A chain pinion that swings a crawler's track is turned by an actuator, and this shaft brings it 460 N m, 880 at the peak, while the chain pulls sideways with up to 18.1 kN. Outward from the end of the actuator's hub, its neighbours are a socket 25 mm deep with an internal involute spline (34 teeth, module 1.25, 25°, 40 mm across the tips), a tunnel of 52 mm bore, a water-lubricated bearing of 50.2 mm bore from 85.5 to 126.8 mm, the pinion with a 40 mm square hole from 127.1 to 195.7, and a blind bearing of 35.2 mm bore from 196 to 222.5. The actuator must slide off without disturbing the pinion, everything runs in sea water, and eight shafts are needed a year.

The pinion's two bearings should carry the chain's pull, and the actuator only torque. So the spline is cut with 0.3 mm of play and floats in its socket, which also lets the actuator slide off. But if the spline sticks, a loose shaft comes along: it slides inward through the pinion, and after 26 mm it has left the outer bearing. So one flat has a 90° dimple 2 mm deep, 151 mm outward from the hub's end, for an M8 x 12 cone-point set screw through the pinion's hub, between its two rows of teeth. The pinion can't come along, since it lies between the two bearings with 0.3 mm to spare at each end.

I ask the pinion's designer for the screw's M8 thread, through the hub's 68 mm waist and over the middle of one flat of the square hole. The screw is stainless and goes in with threadlocker before shaft and pinion are fitted. It ends about 3 mm below the waist, clear of the chain.

I turn the shaft from 316, since bare journals run in sea water. The body is 50 mm, the outer journal 34.95 mm. Between them four flats leave a 39.9 mm square for the pinion, which needs no key and slides on from the outer end.

Behind the spline is a 39 mm neck, just under the teeth's roots, so that the hob can run out. It is the weakest place in torsion: 16 × 880 N m / (π × 39³) gives 76 MPa, which annealed 316 bears. At the pinion, the chain's pull bends the square to about 58 MPa at its corners, and to about 46 MPa in the middle of a flat, where the dimple is.

CAD program (build123d, mm):

```python
"""Pinion shaft."""

import math
from build123d import *

PLAY = 0.05  # off a pilot or a shaft's seat
SHAFT_D = 45
SEAT_D = 35
PINION_FLOAT = 0.5
SPLINE_MODULE, SPLINE_TEETH, SPLINE_ANGLE, SPLINE_PLAY = 1.25, 34, 25, 0.3  # an involute spline, with a gear hob's angle and depth
SPLINE_ROOT, SPLINE_BORE, SPLINE_MAJOR = (SPLINE_MODULE * (SPLINE_TEETH + k) for k in (-2.5, -2, 2.2))
SPLINE_L = 25
SPLINE_NECK = 39
SPLINE_NECK_L = 18
FRAME_W = 860
CASE_PAD = (270, 60, 20)
BACK_W, BACK_T, COVER_W, COVER_T = FRAME_W / 2 + CASE_PAD[2], 20, 572, 20
CHAIN_W = (BACK_W + BACK_T + COVER_W) / 2
STRANDS = (-15.94, 15.94)
CHAIN_TOOTH_W = 16
PINION_D = 50
PINION_SQUARE = 40
PINION_DIMPLE = 2  # deep, at 90 degrees, for the M8 cone-point set screw that locks the shaft to the pinion
THRUST_T = 6
END_FLOAT = 0.3
NECK_W = 362
DRIVE_FACE, DRIVE_HUB_END = 58, 66  # the actuator's mounting face and the end of its hub, from its reducer's seat
ABOVE = (Align.CENTER, Align.CENTER, Align.MIN)
BOTH = (-1, 1)


def polar(r, angle, centre=(0, 0)):
    return centre[0] + r * math.cos(math.radians(angle)), centre[1] + r * math.sin(math.radians(angle))


def outline(*points, plane=Plane.XY):
    """A polygon; a third number rounds that corner."""
    with BuildSketch(plane) as sketch:
        with BuildLine():
            Polyline(*[p[:2] for p in points], close=True)
        make_face()
        for x, y, radius in (p for p in points if len(p) > 2):
            fillet(sketch.vertices().sort_by_distance((x, y, 0))[0], radius)
    return sketch.sketch


def turned(*points):
    """The half section of a turned piece from (diameter, z) corners; a third number chamfers that corner."""
    spots, path = [Vector(p[0] / 2, p[1]) for p in points], []
    for k, (spot, point) in enumerate(zip(spots, points)):
        neighbours = spots[k - 1], spots[(k + 1) % len(spots)]
        path += [spot + (n - spot).normalized() * point[2] for n in neighbours] if len(point) > 2 else [spot]
    return outline(*[(p.X, p.Y) for p in path], plane=Plane.XZ)


def flats(across, z, length, count=4, start=90):
    """Flats on a round; four leave a driving square."""
    with Locations((0, 0, z)), PolarLocations(across, count, start):
        Box(across, 2 * across, length, align=ABOVE, mode=Mode.SUBTRACT)


def spline_flanks(low, high, play=0):
    """Three points on each involute flank between two diameters, anticlockwise from the tooth on the x axis."""
    pitch_d, pressure = SPLINE_MODULE * SPLINE_TEETH, math.radians(SPLINE_ANGLE)

    def half_tooth(d):
        roll = math.acos(pitch_d * math.cos(pressure) / d)
        return math.degrees((math.pi * SPLINE_MODULE / 2 - play) / pitch_d + math.tan(pressure) - pressure - math.tan(roll) + roll)

    return [[polar(d / 2, 360 * k / SPLINE_TEETH + side * half_tooth(d)) for d in (high, (low + high) / 2, low)[::side]] for k in range(SPLINE_TEETH) for side in BOTH]


def spline(low, high, z, play=0):
    flanks = spline_flanks(low, high, play)
    with BuildSketch(Plane.XY.offset(z)) as teeth:
        with BuildLine():
            for flank, following in zip(flanks, flanks[1:] + flanks[:1]):
                ThreePointArc(*flank)
                Line(flank[-1], following[0])
        make_face()
    return teeth.sketch


HUB_FROM, HUB_TO = CHAIN_W + STRANDS[0] - CHAIN_TOOTH_W / 2, COVER_W - THRUST_T - END_FLOAT


def spline_start(motor_w, play):
    return motor_w + DRIVE_HUB_END - DRIVE_FACE - SPLINE_L + play


PINION_SHAFT = dict(start=spline_start(NECK_W, PINION_FLOAT), d=PINION_D, hub_to=HUB_TO, end=COVER_W + COVER_T)


def turned_shaft(start, d, hub_to, end):
    tips, neck, body = SHAFT_D - PLAY, start + SPLINE_L, start + SPLINE_L + SPLINE_NECK_L
    slope = (tips - SPLINE_NECK) / 2
    shoulder = [(tips, body + 2 * slope), (d, body + 2 * slope, 1)] if d > tips else []
    with BuildPart() as shaft:
        revolve(turned((0, start), (tips, start, 1), (tips, neck), (SPLINE_NECK, neck + slope), (SPLINE_NECK, body), (tips, body + slope), *shoulder,
                       (d, hub_to - 1, 1), (SEAT_D - PLAY, hub_to - 1), (SEAT_D - PLAY, end, 1), (0, end)), Axis.Z)
    return shaft.part


def drive_shaft(square, hub_from, start, d, hub_to, end):
    """A spline that floats in the actuator's hub and carries torque alone, and a square for the sprocket between two journals; z runs outward, and the actuator's hub ends at z = 370."""
    with BuildPart() as shaft:
        add(turned_shaft(start, d, hub_to, end))
        with BuildSketch(Plane.XY.offset(start)):
            Circle(d)
            add(spline(SPLINE_ROOT, SPLINE_MAJOR, 0, SPLINE_PLAY), mode=Mode.SUBTRACT)
        extrude(amount=SPLINE_L + SPLINE_NECK_L / 2, mode=Mode.SUBTRACT)
        flats(square - 2 * PLAY, hub_from, hub_to - hub_from)
    return shaft.part


with BuildPart() as pinion_shaft:
    add(drive_shaft(PINION_SQUARE, HUB_FROM, **PINION_SHAFT))
    with Locations(Plane((PINION_SQUARE / 2 - PLAY, 0, CHAIN_W), z_dir=(-1, 0, 0))):  # into one flat, midway between the rows of teeth
        Cone(PINION_DIMPLE, 0, PINION_DIMPLE, align=ABOVE, mode=Mode.SUBTRACT)

result = pinion_shaft.part
```
